Four of these carry a camera gimbal and keep the rotors' vibration, 93 turns a second in hover, out of the picture.

Each joins two plates, one above the other. The plates are 2 mm thick and 14 mm apart, with 8 mm holes in line. The gimbal hangs from the lower plate and loads each damper with up to 1.2 N. A safety pin with a 3 mm shank runs down the middle and takes over after 2.5 mm of stretch. At its top it has a collar, 5.3 mm across and 4 mm long, which your part should hold; the shank must otherwise stay free.

It works outdoors, in frost and sun. The crew should be able to fit a new one without tools. We need 600 a year.

With only 1.2 N to carry, softness matters more than strength. I take silicone of 30 Shore A, which stays soft in the cold, and press it in a mould.

The damper fixes itself. At each end an 8 mm neck fills the plate's hole between the belly and a lip 11.5 mm across and 2 mm thick, which is pulled through by hand. That makes 22 mm overall.

Between the plates it swells to 15 mm. A 5 mm bore runs right through, so the pin's 5.3 mm collar sits tight in the upper neck, while the 3 mm shank has 1 mm of air all round at the lower one. In the belly the bore widens to 7.4 mm, which leaves a wall of about 4 mm and more room for the pin when the gimbal sways. The piece must stretch by about half to come off the mould's core, which silicone does easily. Its damping in flight is to be tested.

CAD program (CadQuery, mm):

```python
"""Damper."""

import cadquery as cq

PLATE_T = 2
DAMPER_D, DAMPER_GAP, DAMPER_NECK, DAMPER_LIP, DAMPER_LIP_T, DAMPER_BORE, DAMPER_ROOM = 15, 14, 8, 11.5, 2, 5, 7.4
DAMPER_L = DAMPER_GAP + 2 * (PLATE_T + DAMPER_LIP_T)

gap, neck, lip = DAMPER_GAP / 2, DAMPER_NECK / 2, DAMPER_LIP / 2
end, bore = DAMPER_L / 2, DAMPER_BORE / 2
damper = (
    cq.Workplane("XZ")
    .moveTo(lip, gap)
    .lineTo(neck, gap)
    .lineTo(neck, gap + PLATE_T)
    .lineTo(lip, gap + PLATE_T)
    .lineTo(lip, end - 1)
    .lineTo(lip - 1, end)
    .lineTo(bore, end)
    .lineTo(bore, gap - 2)
    .threePointArc((DAMPER_ROOM / 2, 0), (bore, 2 - gap))
    .lineTo(bore, -end)
    .lineTo(lip - 1, -end)
    .lineTo(lip, 1 - end)
    .lineTo(lip, -gap - PLATE_T)
    .lineTo(neck, -gap - PLATE_T)
    .lineTo(neck, -gap)
    .lineTo(lip, -gap)
    .threePointArc((DAMPER_D / 2, 0), (lip, gap))
    .close()
    .revolve(360, (0, 0, 0), (0, 1, 0))
)

result = damper
```
